- Closes the filler of a chiller's water tank. The user takes it off by hand at the front of the rack, in under four turns.
- The neck points forward out of the front panel: outside 38 mm, bore 32 mm, thread pitch 3 mm over the last 12 mm. Its rim is 18.8 mm in front of the panel.
- A flat EPDM ring seals on the rim: outside 37.5, bore 27.2, 2 mm thick, squeezed by 10 to 25%. It must stay in this part when the tank is open.
- The cabinet's door leaves 38 mm in front of the panel. The nearest handle is about 40 mm from the neck's axis.
- Water or 20% ethylene glycol at 10 to 60 °C, without pressure; wet hands.
- No copper or aluminium may touch the liquid.
- 2,000 a year.

PP stands water and glycol and moulds a thread cleanly on a core that unscrews.

- **Thread:** 10 mm long, of which 9.3 mm engages: 9.3 / 3 = 3.1 turns to open.
- **Depth:** the gasket's seat lies 19.5 mm in. With the ring squeezed by 0.3 mm, or 15%, the skirt ends 1 mm in front of the panel's face, and the gasket is the cap's only stop.
- **Gasket boss:** 28 mm across, so the 27.2 mm ring stretches over it and stays in the cap. It enters the 32 mm neck with 2 mm to spare all round.
- **Dished face:** behind the boss the plastic would be 5.5 mm thick and would sink as it cools. A dish brings the middle, 22 mm across, back to between 2.5 and 3 mm; the ring round it stays up to 6.5 mm thick and may still sink.
- **Grip:** 44 mm across, with 36 ribs standing 0.6 mm proud for wet fingers. The ribs taper toward the front so they leave the mould. The cap reaches 24 mm from the panel, well inside the door.

CAD program (FreeCAD, mm):

```python
"""Fill cap. z runs forward along the neck's axis, from the skirt's open end, 1 mm in front of the panel."""

import FreeCAD as App
import Part
from FreeCAD import Vector

NECK_D = 38
CAP_THREAD = 10
CAP_D = 44
CAP_H = 22
CAP_WALL = 2.5
CAP_RIBS = 36
CAP_DISH = 24
CAP_BOSS = 28
SEAL_T = 2
SEAL_Z = CAP_H - CAP_WALL - SEAL_T
CAP_LEAD_IN = SEAL_Z + SEAL_T / 2 - CAP_THREAD


def turned(*outline):
    """An outline of (radius, height), revolved."""
    points = [Vector(x, 0, z) for x, z in outline]
    face = Part.Face(Part.makePolygon(points + points[:1]))
    return face.revolve(Vector(0, 0, 0), Vector(0, 0, 1), 360)


r, dish, boss, under = CAP_D / 2, CAP_DISH / 2, CAP_BOSS / 2, CAP_H - CAP_WALL
cap = turned((NECK_D / 2 + 0.7, 0), (r, 0), (r - 0.4, CAP_H - 1.5), (r - 1.9, CAP_H), (dish + 3, CAP_H), (dish + 2.3, CAP_H + 1),
             (dish + 0.7, CAP_H + 1), (dish - 1, CAP_H - 3), (6, CAP_H - 3), (5.5, CAP_H - 2.5), (0, CAP_H - 2.5),
             (0, under - 3), (boss - 1, under - 3), (boss, SEAL_Z), (boss, under), (NECK_D / 2, under), (NECK_D / 2, CAP_LEAD_IN),
             (NECK_D / 2 + 0.5, CAP_LEAD_IN - 1))
cap = cap.makeFillet(0.7, [e for e in cap.Edges
                           if isinstance(e.Curve, Part.Circle) and abs(e.CenterOfMass.z - under) < 0.1])

# on the -x side, so that the rib's seam lies inside the wall
rib = Part.makeCone(1.2, 0.8, CAP_H - 2.5, Vector(-(r - 0.6), 0, 0))
ribs = [rib.rotated(Vector(0, 0, 0), Vector(0, 0, 1), i * 360 / CAP_RIBS) for i in range(CAP_RIBS)]

result = cap.multiFuse(ribs).removeSplitter()
Part.show(result)
```
